- Carries a machine table along a 12 mm wide rail on two rows of eight 2.381 mm balls.
- Datum: rail centre line and the plane of the ball centres.
- Loaded rows at ±6.15 mm; the balls come back through the body at ±9.75 mm.
- Rail top at +2.4 mm. Table face at +7.4 mm. A shoulder beside the rail stands up to −3.1 mm.
- Table: four M3 screws, 20 mm across by 15 mm along, 3.5 mm deep.
- A twin block passes at 25 mm centres.
- Each end takes a plastic cap: two 1.54 mm pegs, 1.3 mm long, at ±3.5 mm, and two M1.6 screws reaching 2.8 mm in at ±6.2 mm, all at +4.7 mm.
- Loads: 3.9 kN down, up or sideways, through the middle of the ball rows (394 N per ball contact each way, as the eased raceway ends leave about seven balls a row to carry it).
- Balls enter and leave the load at both ends, at speed.
- 100,000 a year.

The raceways must be hard, yet the walls round the return bores are thin and need a tough core. That points to 16MnCr5, case hardened with the return bores, threads and flanks stopped off. The body is sawn from flat bar, milled, drilled, tapped, hardened and ground.

- **Width 24 mm:** leaves 1 mm to the passing block, but only 0.5 mm outside each M3 thread.
- **Length 19.4 mm:** holds eight balls, 8 × 2.381 = 19.05 mm.
- **Return bores 2.55 mm:** give the balls 0.17 mm of room. The M3 holes above them end flat at 5.3 mm, which leaves 0.8 mm of steel.
- **Raceways:** gothic arches of 1.26 mm radius. They ease outward 0.025 mm over the last 2 mm, so that balls pick up load gradually.
- **Channel 12.4 mm wide:** clears the rail by 0.2 mm a side.
- **Top:** a 0.3 mm relief leaves two pads, so less is ground.

The part in CadQuery (millimetres):

```python
"""Carriage body."""

import math
import cadquery as cq

RAIL_H = 8
RAIL_TOP = 2.4  # above the balls
RAIL_FOOT = RAIL_TOP - RAIL_H
BALL_D = 2.381  # 3/32 inch
ROW_Y = 6.15  # centre of the loaded row
CONTACT_ANGLE = 45
ARCH_R = 0.53 * BALL_D  # gothic arch
BALL_PLAY = 0.002  # at each of the four contacts, set by the choice of balls
TURN_R = 1.8
BORE_D = 2.55
MOUTH_D = 2.95  # lead-in at the ends of raceways and bores
TURN_Y = ROW_Y + TURN_R
RETURN_Y = TURN_Y + TURN_R
CARRIAGE_W = 24
HEIGHT, BED_GAP = 13, 3
BODY_L = 19.4
BODY_TOP, BODY_BOTTOM = RAIL_FOOT + HEIGHT, RAIL_FOOT + BED_GAP
CHANNEL_W, ROOF, ROOT_R = 12.4, 3, 0.5
BAND_H, BAND_STEP = 6, 0.15  # ground reference band on each flank
LEG_CHAMFER, TOP_CHAMFER, MOUTH_CHAMFER = 0.4, 0.2, 0.1
RELIEF_W, RELIEF_DEPTH = 14, 0.3  # between the two table pads
CROWN, CROWN_L = 0.025, 2  # the raceways ease outward at both ends, so that a ball takes its load gradually
RACE_DRILL = 2.1  # the raceways before grinding
TABLE_X, TABLE_Y = 15, 20
TABLE_THREAD = {"d": 3, "pitch": 0.5, "depth": 3.5, "drilled": 5.3, "point": 180}  # flat over the return bore
END_THREAD = {"d": 1.6, "pitch": 0.35, "depth": 3.4, "drilled": 4.7}
DRILL_POINT = 140
TAP_LEAD = 2  # pitches, beyond the full thread
SCREW_Y, SCREW_Z = 6.2, 4.7
PEG_Y, PEG_HOLE_D, PEG_HOLE_DEPTH = 3.5, 1.5, 1.8


def pair(y, z=0):
    """A place in a cross-section and its mirror image."""
    return [(y, z), (-y, z)]


def polar(r, angle):
    return r * math.cos(math.radians(angle)), r * math.sin(math.radians(angle))


def raceway(x, side):
    """The outline of a ball row at x: four arcs, two in the rail and two in the body."""
    contact_r = BALL_D / 2 + BALL_PLAY
    shift = (ARCH_R - contact_r) / math.sqrt(2)
    corner_r = math.sqrt(ARCH_R**2 - shift**2) - shift
    row = cq.Workplane("YZ", origin=(x, side * ROW_Y, 0)).moveTo(*polar(corner_r, CONTACT_ANGLE - 45))
    for angle in range(CONTACT_ANGLE, CONTACT_ANGLE + 360, 90):
        row = row.threePointArc(polar(contact_r, angle), polar(corner_r, angle + 45))
    return row.close()


def rounded_bar(width, y, z):
    """A long bar with rounded edges, centred on a place in the cross-section."""
    return cq.Workplane().box(2 * BODY_L, width, HEIGHT).edges("|X").fillet(ROOT_R).translate((0, y, z))


def point_length(d, point=DRILL_POINT):
    return d / 2 * math.tan(math.radians(90 - point / 2))


def blind_hole(d, depth, pitch=0, drilled=None, point=DRILL_POINT):
    """A chamfered hole down from z = 0; with a pitch, a full thread and its run-out over a deeper core hole."""
    r, core, drilled = d / 2, (d - pitch) / 2, drilled or depth
    core_hole = [(core, -depth - TAP_LEAD * pitch), (core, -drilled)] if pitch else []
    return (
        cq.Workplane("XZ")
        .polyline([(0, 0), (r + MOUTH_CHAMFER, 0), (r, -MOUTH_CHAMFER), (r, -depth), *core_hole,
                   (0, -drilled - point_length(2 * core, point))])
        .close()
        .revolve(360, (0, 0, 0), (0, 1, 0))
        .val()
    )


table_hole = blind_hole(**TABLE_THREAD)
end_hole = blind_hole(**END_THREAD)
peg_hole = blind_hole(PEG_HOLE_D, PEG_HOLE_DEPTH)

body = (
    cq.Workplane(origin=(0, 0, BODY_BOTTOM))
    .box(BODY_L, CARRIAGE_W, BODY_TOP - BODY_BOTTOM, centered=(True, True, False))
    .cut(rounded_bar(CHANNEL_W, 0, ROOF - HEIGHT / 2))
    .cut(rounded_bar(RELIEF_W, 0, BODY_TOP - RELIEF_DEPTH + HEIGHT / 2))
)
for y, z in pair(CARRIAGE_W - BAND_STEP, BODY_TOP - BAND_H):
    body = body.cut(rounded_bar(CARRIAGE_W, y, z - HEIGHT / 2))
body = body.faces("<Z").edges("|X").chamfer(LEG_CHAMFER)
body = body.faces(">Z").edges("<Y or >Y").chamfer(TOP_CHAMFER)
for side in (1, -1):
    body = body.cut(raceway(-BODY_L / 2, side).extrude(BODY_L))

body = (
    body.faces(">Z").workplane(origin=(0, 0, 0))
    .rarray(TABLE_X, TABLE_Y, 2, 2)
    .cutEach(lambda loc: table_hole.moved(loc), True)
)

for way, end in ((1, ">X"), (-1, "<X")):
    for side in (1, -1):
        outline = raceway(way * (BODY_L / 2 - CROWN_L), side).val()
        crown = cq.Solid.extrudeLinear(
            cq.Face.makeFromWires(outline), cq.Vector(way * 2 * CROWN_L, side * 2 * CROWN, 0)
        )
        body = body.cut(cq.Workplane(obj=crown))
    body = (
        body.faces(end).workplane(origin=(0, 0, 0))
        .pushPoints(pair(RETURN_Y)).cskHole(BORE_D, MOUTH_D, 90)
        .faces(end).workplane(origin=(0, 0, 0))
        .pushPoints(pair(ROW_Y)).cskHole(RACE_DRILL, MOUTH_D, 90)
        .faces(end).workplane(origin=(0, 0, 0))
        .pushPoints(pair(SCREW_Y, SCREW_Z)).cutEach(lambda loc: end_hole.moved(loc), True)
        .faces(end).workplane(origin=(0, 0, 0))
        .pushPoints(pair(PEG_Y, SCREW_Z)).cutEach(lambda loc: peg_hole.moved(loc), True)
    )

result = body
```
